- Holds a microphone capsule close behind a pinhole in a speaker's front cover, and keeps sound from inside the housing away from it.
- Datum: the board's front face.
- Cover: flat inner face 6.75 mm above the datum, with a pinhole of 0.8 mm on the capsule's axis. It is snapped on last.
- Capsule: 4 mm across, 1.5 high. Two pins 1.4 mm apart and 6.5 mm long leave its back and are soldered through the board, which is 1 mm thick.
- The capsule goes in from the cover's side before soldering.
- Distances vary by a few tenths of a millimetre, and the seal must follow.
- Dry rooms; 100,000 a year.

The gap varies and has to be sealed, so the piece must give. Silicone does. It doesn't keep the housing's vibration from the capsule, because the soldered pins carry that past it from the board. The sleeve is moulded in a shut mould with one core pin for the stepped bore.

The sleeve is 7.05 mm long, 0.3 more than the gap, so the cover squeezes it and its rim seals round the pinhole. It is 5.4 mm across.

The upper bore is 3.9 mm and stretches over the 4 mm capsule, with 0.75 mm of wall. A chamfer at the mouth helps the capsule in. Below, the bore narrows to 2.8 mm, which leaves a shoulder for the capsule's back and room for both pins.

The shoulder stands 4.85 mm above the board. The capsule's front then lies 0.4 mm behind the cover, close but not touching. The pins reach 6.5 - 4.85 - 1 = 0.65 mm through the board, enough to solder.

CAD program (CadQuery, mm):

```python
"""Microphone sleeve."""

import cadquery as cq

HEAD_D = 40.5
PANEL_T = 1.5
FACE_Y = -HEAD_D / 2
STRIP_Y = FACE_Y + 7
USB_H = 2.5
BOARD_TOP = STRIP_Y + USB_H / 2
MIC_D = 4
MIC_H = 1.5
MIC_GAP = 0.4
SLEEVE_D, SLEEVE_BORE, SLEEVE_SQUEEZE = 5.4, 2.8, 0.3
SLEEVE_L = BOARD_TOP - FACE_Y - PANEL_T + SLEEVE_SQUEEZE
MIC_SEAT = SLEEVE_L - SLEEVE_SQUEEZE - MIC_GAP - MIC_H
SMALL_LEAD_IN = 0.2


def make_microphone_sleeve():
    """It stands on the board at z = 0 and holds the capsule up on a shoulder; its other end seals round the face's pinhole."""
    grip = MIC_D / 2 - 0.05
    return (
        cq.Workplane("XZ")
        .polyline([
            (SLEEVE_BORE / 2, 0),
            (SLEEVE_D / 2, 0),
            (SLEEVE_D / 2, SLEEVE_L),
            (grip + SMALL_LEAD_IN, SLEEVE_L),
            (grip, SLEEVE_L - SMALL_LEAD_IN),
            (grip, MIC_SEAT),
            (SLEEVE_BORE / 2, MIC_SEAT),
        ])
        .close()
        .revolve(360, (0, 0, 0), (0, 1, 0))
    )


result = make_microphone_sleeve()
```
